- Carries one end of a push handle and one hinge of a tank lid, on top of a cleaning robot. Two per machine, 2,000 a year.
- Datum: the point on the 3 mm steel top deck straight below the handle's axis.
- Handle post: axis 40 mm up; it has a 16 mm spigot and a 36 mm flange, on the plate's outer side.
- Lid pin: a shoulder screw, 8 × 6 mm with M6 thread, 75 mm up and 42 mm to the rear. The lid's ear turns on it, on the outer side.
- A plastic collar covers the area, its underside 59 mm above the deck. At the lid's axis it has an opening 26 mm long and 8 mm wide.
- Worst load: 200 N on the grip, 115 mm from the handle's axis and 45 mm outboard of the plate, all on one side.
- Splashes of dirty water.

Both axes have to stay true to each other, so one flat plate holds them. It is laser-cut from 6 mm S235, and powder-coated once it is welded to the deck. Six millimetres gives the lid pin's M6 thread six turns and still passes the 8 mm opening.

The foot is 84 mm long. A vertical 200 N, 45 mm outboard, bends it with 9 N m; over 84 × 6 mm that is 18 MPa. Pushed sideways with the handle upright, 155 mm above the deck, the same foot sees 31 N m or 62 MPa, still far below the yield of 235.

A 16.2 mm hole takes the post's spigot and centres it for welding. The body of the plate stops 57 mm above the deck, 2 mm under the collar. Only a horn 20 mm wide goes on up through the opening, with 3 mm free at each end, and carries the lid pin.

CAD program (CadQuery, mm):

```python
"""Hinge plate. y points to the rear and z up; the brief's datum, on the deck below the handle's axis, lies at y = 74, z = 786."""

import cadquery as cq

collar_z = 848
lid_pivot = (116, 861)
handle_pivot = (74, 826)
frame_top_z = 786
hinge_t = 6


def make_hinge_plate():
    y, z = lid_pivot
    corners = [
        (40, frame_top_z),
        (124, frame_top_z),
        (y + 10, z + 9),
        (y - 10, z + 9),
        (y - 10, collar_z - 5),
        (52, collar_z - 5),
    ]
    plate = (
        cq.Workplane("YZ")
        .polyline(corners)
        .close()
        .moveTo(*lid_pivot)
        .circle(6 / 2)
        .moveTo(*handle_pivot)
        .circle(16.2 / 2)
        .extrude(hinge_t)
    )
    plate = plate.edges("|X and >Z").fillet(9)
    for corner, radius in ((corners[4], 2), (corners[5], 10)):
        spot = (hinge_t / 2, *corner)
        plate = plate.edges("|X").edges(cq.selectors.NearestToPointSelector(spot)).fillet(radius)
    return plate


result = make_hinge_plate()
```
